Join two shafts in line inside a robot's wrist. Both have 16 spline teeth of module 0.8.

Measure from the inner ring of a 15 mm ball bearing, which this part must butt against and hold. The short shaft's spline lies 11 to 27 mm from there, and the joint on it may have no play. The long shaft's spline lies 29 to 45 mm out, 0.03 mm slack, and slides about 0.25 mm as the forearm warms. Its 22 mm shoulder stands at 58 mm.

Everything runs inside a 24 mm bore that turns at another speed. A snap ring next to the bearing narrows it to 21.2 mm over the first 1.2 mm.

The wrist is pushed on to the long shaft blind. Torque peaks at 10 N m, at 2,400 rpm, greased. 1,500 a year.

One sleeve with a single spline broached right through serves both shafts: it grips the full teeth of the short one, and the long one's thinner teeth slide. It is turned from C45 bright bar and drilled 11.5 mm for the broach.

It is 49 mm long, so it covers both splines and stays 9 mm off the long shaft's shoulder. The body is 21 mm across, 1.5 mm clear of the bore round it. The last 8 mm drop to 17.5 mm, which passes inside the snap ring and still bears on the bearing's inner ring.

The far end opens in a cone from 19 to 11.5 mm over 4 mm. It finds the long shaft when the wrist goes on blind.

At 10 N m the teeth push with 10 / 0.0064 = 1.6 kN altogether, only a few MPa over sixteen teeth, so plain C45 is enough.

CAD program (FreeCAD, mm):

```python
"""Tool coupling.

It lies along z. The bearing's inner ring, from which the brief measures, is at z = 854, and the brief's distances run down from there to the cone's mouth at z = 805.
"""

import math
import FreeCAD as App
import Part
from FreeCAD import Vector

LEAD_IN = 0.5  # chamfer on bores, spigots and shaft ends
PRESS = 0.02
MODULE, COUNT, BACKLASH = 0.8, 16, 0.06  # the tool spline's teeth
START = 805
TOOL_SHAFT_SPLINE_LOW = 809
STUB_BEARING_AT = 854


def revolved(points):
    """An outline of (diameter, z) turned about z."""
    corners = [Vector(d / 2, 0, z) for d, z in points]
    face = Part.Face(Part.makePolygon(corners + corners[:1]))
    return face.revolve(Vector(0, 0, 0), Vector(0, 0, 1), 360)


def flank(thicker=0):
    """(radius, angle from the tooth's middle) up one flank's involute."""
    m, pressure = MODULE, math.radians(20)
    pitch = m * COUNT / 2
    base, root = pitch * math.cos(pressure), pitch - 1.25 * m

    def half(r):
        roll = math.acos(min(1, base / r))
        return (math.pi * m / 2 - BACKLASH + thicker) / (2 * pitch) + math.tan(pressure) - pressure - math.tan(roll) + roll

    foot = root + 0.3 * m
    return [(r, half(r)) for r in (foot, pitch, pitch + m)]


def spline_bore():
    """Corners of a broached spline; it is tight on the flanks of a shaft that is given no play."""
    step = 2 * math.pi / COUNT
    foot, pitch, tip = flank(-PRESS)
    arc = Part.Arc(*[Vector(r * math.cos(t), r * math.sin(t), 0) for r, t in (foot, pitch, tip)]).toShape()
    up = [(foot[0] - 0.2 * MODULE, foot[1] + 0.003)]
    up += [(p.Length, math.atan2(p.y, p.x)) for p in arc.discretize(Number=5)[1:4]]
    up.append((tip[0] + 0.13 * MODULE, tip[1]))
    tooth = [(r, -t) for r, t in up] + up[::-1]
    return [Vector(r * math.cos(k * step + t), r * math.sin(k * step + t), START) for k in range(COUNT) for r, t in tooth]


# (diameter, z) along the steps, with a lead-in on every corner that stands out
outside = [
    (21 - 2 * LEAD_IN, START),
    (21, START + LEAD_IN),
    (21, 846 - LEAD_IN),
    (21 - 2 * LEAD_IN, 846),
    (17.5, 846),
    (17.5, STUB_BEARING_AT - LEAD_IN),
    (17.5 - 2 * LEAD_IN, STUB_BEARING_AT),
]
inside = [
    (19, START),
    (11.5, TOOL_SHAFT_SPLINE_LOW),
    (11.5, STUB_BEARING_AT - LEAD_IN),
    (11.5 + 2 * LEAD_IN, STUB_BEARING_AT),
]
coupling = revolved(inside + outside[::-1])

corners = spline_bore()
spline = Part.Face(Part.makePolygon(corners + corners[:1])).extrude(Vector(0, 0, STUB_BEARING_AT - START))
coupling = coupling.cut(spline)

result = coupling
Part.show(result)
```
